- Rod on which a spring-loaded scraper slides, in a cooking kettle.
- Datum: the centre of its upper end, where it joins a round arm of 28.6 mm diameter that stands square to the spindle. The stem runs down and leans 10.5° outward from the spindle's axis, which itself leans 11.2° from the vertical.
- Two guide bushes, bore 28.6 and 50 long, sit at 175 and 403 mm. A spring of 28.65 mm outside diameter bears on the lower end, at 420.
- At 175 mm a locking pin enters from the outward side: M8 x 16 with a 90° cone up to 12 mm. An M6 cap screw holds the lower bush from the same side.
- The scraper must go on one way round only.
- Load at the blades, 596 mm down: 280 N sideways in normal work, up to 1,100 N if one scraper jams.
- Food, oil at 180 °C, detergent.
- 360 a year.

The bushes fix the diameter, so the choice left is bar or tube, and the steel. Solid bar of 28.575 mm takes the normal 280 N at 73 MPa. A tube with a 3 mm wall would see about 120, and would give the pin's thread no depth.

A jam settles the steel: 1,100 N makes 286 MPa at the top. That is half as much again as the yield of 304, 190, and would leave a set, and a thicker stem wouldn't pass the bushes. So the bar is duplex 1.4462, with a yield of 450 cold and still about 320 at 180 °C. The same jam twists and bends the arm to about 260 MPa, so its designer is asked for 1.4462 too, in the same 28.6 mm.

The top is mitred at 39.8°, half the turn into the arm, so the two round ends match. Flat faces on solid bar can't be welded right through, so both ends are first bevelled to a double V, which isn't drawn, then welded through with 2209 filler and dressed flush.

Both threaded holes are blind. The pin can then enter from one side only, which settles which way round the scraper goes, and food can't lodge in a through hole. The pin's hole is countersunk for its cone; the cap screw sits in an 11 mm counterbore, 4.5 deep.

The model, in CadQuery:

```python
"""Stem, of duplex 1.4462. Both holes are blind, so a scraper goes on one way round only.

The origin is the centre of the upper end; z runs down the stem, and x points outward.
"""

from math import atan2, cos, degrees, radians, sin
import cadquery as cq

PITCH = {3: 0.5, 4: 0.7, 5: 0.8, 6: 1, 8: 1.25, 10: 1.5, 12: 1.75, 16: 2}
SPIDER_S = 133
SPIDER_R = 91
CONE = 26
FORK_AT = 425
STEM_D = 28.575
STEM_L = 420
ROD_RUN = (FORK_AT * sin(radians(CONE)) - SPIDER_R, FORK_AT * cos(radians(CONE)) + SPIDER_S)
ROD_LEAN = degrees(atan2(*ROD_RUN))
KNEE = (90 - ROD_LEAN) / 2
LOCK_AT = 175
LOCK_D = 12
GUIDE_AT = (LOCK_AT, STEM_L - 17)


def drilled_depth(d, depth):
    """How deep the tap drill goes under a blind thread."""
    return depth + 3 * PITCH[d]


def blind(d, depth):
    """The room of a blind tapped hole along x, whose mouth is the origin, with its drilled run-out."""
    core, deep = d - PITCH[d], drilled_depth(d, depth)
    return (
        cq.Workplane("XY")
        .polyline([
            (0, 0), (0, d / 2), (-depth, d / 2), (-depth, core / 2),
            (-deep, core / 2), (-deep - 0.3 * core, 0),
        ])
        .close()
        .revolve(360, (0, 0), (1, 0))
    )


def mitre(z, angle):
    """A saw cut through the axis at z that rises toward +x."""
    a = radians(angle)
    return cq.Plane(origin=(0, 0, z), xDir=(cos(a), 0, sin(a)), normal=(-sin(a), 0, cos(a)))


LOCK_THREAD = 16
LOCK_RELIEF = 4.5
GUIDE_SEAT, GUIDE_THREAD = (11, 4.5), 12  # the head of an M6 cap screw stands 1.5 out of its counterbore, into the lower bush
LOCK_HOLE = LOCK_THREAD + 2

waste = cq.Workplane(mitre(0, -KNEE)).rect(3 * STEM_D, 3 * STEM_D).extrude(-3 * STEM_D)

stem = (
    cq.Workplane("XY", origin=(0, 0, -STEM_D))
    .circle(STEM_D / 2)
    .extrude(STEM_L + STEM_D)
    .cut(waste)
)
stem = (
    stem.cut(blind(8, LOCK_HOLE).translate((STEM_D / 2, 0, LOCK_AT)))
    .copyWorkplane(cq.Workplane("YZ", origin=(STEM_D / 2, 0, LOCK_AT)))
    .cskHole(8, LOCK_D, 90, depth=LOCK_RELIEF)
)
stem = (
    stem.copyWorkplane(cq.Workplane("YZ", origin=(STEM_D / 2, 0, GUIDE_AT[1])))
    .hole(*GUIDE_SEAT)
    .cut(blind(6, GUIDE_SEAT[1] + GUIDE_THREAD).translate((STEM_D / 2, 0, GUIDE_AT[1])))
)

result = stem
```
